Twelve cast epoxy bushings in each switchgear cabinet, six for 600 A and six for 200 A, are held against sheet steel by a clamp of this kind, which makes 3600 a year. On the bushing's axis it presses on a flange 96 mm in diameter, 12 mm thick and flat outside 64 mm, held by nuts on three M10 studs equally spaced on a 111 mm circle, and it has to go on from the inner end over sheds up to 84 mm in diameter. Fitting a cable elbow from outside pushes the flange off its seat, the air can be damp, each clamp surrounds a single phase, and on six of them the whole assembly swings through an opening 140 mm wide, centred on the axis, with one stud on the opening's upright centre line.

A flat ring is the right shape, because the flange's face is square to the studs. Its bore is 86 mm: 1 mm a side over the sheds, and still 5 mm of lap all round on the 96 mm flange.

The ring is 111 mm across, with an ear 22 mm wide round each 11 mm hole, so an M10 nut sits fully on metal. With one ear on the upright centre line, the other two reach 59 mm sideways and pass the 140 mm opening with 11 mm to spare.

I cut it by laser from 6 mm stainless steel 304. A closed ring of magnetic steel round one phase would heat at 600 A; this grade is not magnetic, and it needs no paint in damp air. Every edge is tumbled.

The nuts set the ring's thickness. They pull 7.5 mm outside the flange's edge, with nothing under the ears, so a 3 mm ring would bend for good from about 0.9 kN a stud, which an M10 nut reaches at only 2 N·m. The ring is therefore 6 mm thick, and the nuts must be tightened to 5 N·m and no more: that gives about 2.5 kN a stud at some 160 MPa, against a yield point of 210 MPa. The studs stand 27 mm out of the sheet; flange, ring and a nut 8.4 mm high take 26.4 mm of that, so every nut is fully threaded.

The same ring fits both kinds of bushing, as they share the flange and the largest shed.

The model, in build123d:

```python
"""Bushing clamp."""

from math import cos, radians, sin
from build123d import *

CLEARANCE = {4: 4.2, 6: 6.6, 8: 9, 10: 11, 12: 13.5, 16: 17}  # holes by bolt or rivet
CLAMP_CIRCLE = 111


def polar(radius, angle, centre=(0, 0)):
    return centre[0] + radius * cos(radians(angle)), centre[1] + radius * sin(radians(angle))


CLAMP_STUDS = [polar(CLAMP_CIRCLE / 2, turn) for turn in (90, 210, 330)]
PLANES = {"x": Plane.YZ, "y": Plane.XZ, "z": Plane.XY}
X, Y, Z = Vector(1, 0, 0), Vector(0, 1, 0), Vector(0, 0, 1)
WAYS = {"x": X, "y": Y, "z": Z}


def boss(sketch, along, start, end, mode=Mode.ADD):
    """Extrudes a sketch along an axis. It is drawn in (y, z) for x, (x, z) for y and (x, y) for z."""
    extrude(Pos(WAYS[along] * min(start, end)) * (PLANES[along] * sketch), amount=abs(end - start), dir=WAYS[along], mode=mode)


def cut(sketch, along, start, end):
    boss(sketch, along, start, end, Mode.SUBTRACT)


def rounds(diameter, *centres):
    with BuildSketch() as sketch:
        with Locations(*(centres or [(0, 0)])):
            Circle(diameter / 2)
    return sketch.sketch


ear, bore = 22, 86  # it passes over the sheds
thick = 6  # the nuts pull outside the flange's edge: 5 N·m at most
with BuildPart() as piece:
    boss(rounds(CLAMP_CIRCLE), "z", 0, thick)
    boss(rounds(ear, *CLAMP_STUDS), "z", 0, thick)
    cut(rounds(bore), "z", 0, thick)
    cut(rounds(CLEARANCE[10], *CLAMP_STUDS), "z", 0, thick)

result = piece.part
```
